Inside a crawler's gearbox, this part shifts a rotating clutch sleeve along its shaft: it sits in the sleeve's groove, 12.4 mm wide, 54 mm across its bottom and 70 at its rim. With the origin on the shaft's axis, two cylinder rods with M8 threads in their ends meet it at x = ±71, y = 0; together they pull with 5.8 kN to brake and push with 3.8 kN to drive. It works in oil within a radius of 91 mm, must stay clear of a gear of 147 mm diameter centred at (32, −106), and goes on from the side; 600 a year.

Pulling at two opposite eyes, in line with the axis, keeps the sleeve from cocking. The part is a flat fork: 12 mm thick for 0.4 mm of play in the groove, with a 55 mm throat that leaves 0.5 mm at the groove's bottom and 7.5 mm of hold on its flanks. The throat opens toward the gear, so the fork slips on sideways, and its legs end 20 mm past the axis, about 13 mm short of the teeth.

The crown behind the throat is the weak section. Each eye pulls 2.9 kN at 40 mm from the groove's flank, and 116 N m on 34 × 12 mm gives 142 MPa. S355 has the reserve for shocks. Rolled 12 mm plate may be more than 12.4 mm thick and jam in the groove, so a laser cuts the outline from 15 mm plate and both faces are milled down to 12 mm. The two 8.5 mm eyes are drilled in a jig to keep their distance true.

The part in CadQuery (millimetres):

```python
"""Steering yoke."""

import cadquery as cq

STEERING_ARM = 71
YOKE_EYES = [(STEERING_ARM, 0), (-STEERING_ARM, 0)]
THICKNESS = 12


def both_sides(half):
    """A symmetric outline from the corners of its right half."""
    return [*half, *((-x, y) for x, y in half[::-1])]


def make_steering_yoke():
    """Two cylinders pull it, one at each eye, so that nothing cocks."""
    throat, end = 27.5, STEERING_ARM + 12
    outline = both_sides([(38, -20), (50, -12), (end, -12), (end, 12), (32, throat + 34)])
    return (
        cq.Workplane("XY")
        .polyline(outline)
        .close()
        .extrude(THICKNESS)
        .edges("|Z")
        .edges(cq.selectors.BoxSelector((-51, -21, -1), (51, -11, THICKNESS + 1)))
        .fillet(4)
        .edges("|Z and (<X or >X)")
        .fillet(10)
        .edges("|Z and >Y")
        .fillet(20)
        # throat, open at the bottom
        .faces(">Z")
        .workplane(origin=(0, 0, 0))
        .center(0, -15)
        .slot2D(30 + 2 * throat, 2 * throat, 90)
        .cutThruAll()
        # eyes
        .faces(">Z")
        .workplane(origin=(0, 0, 0))
        .pushPoints(YOKE_EYES)
        .hole(8.5)
    )


result = make_steering_yoke()
```
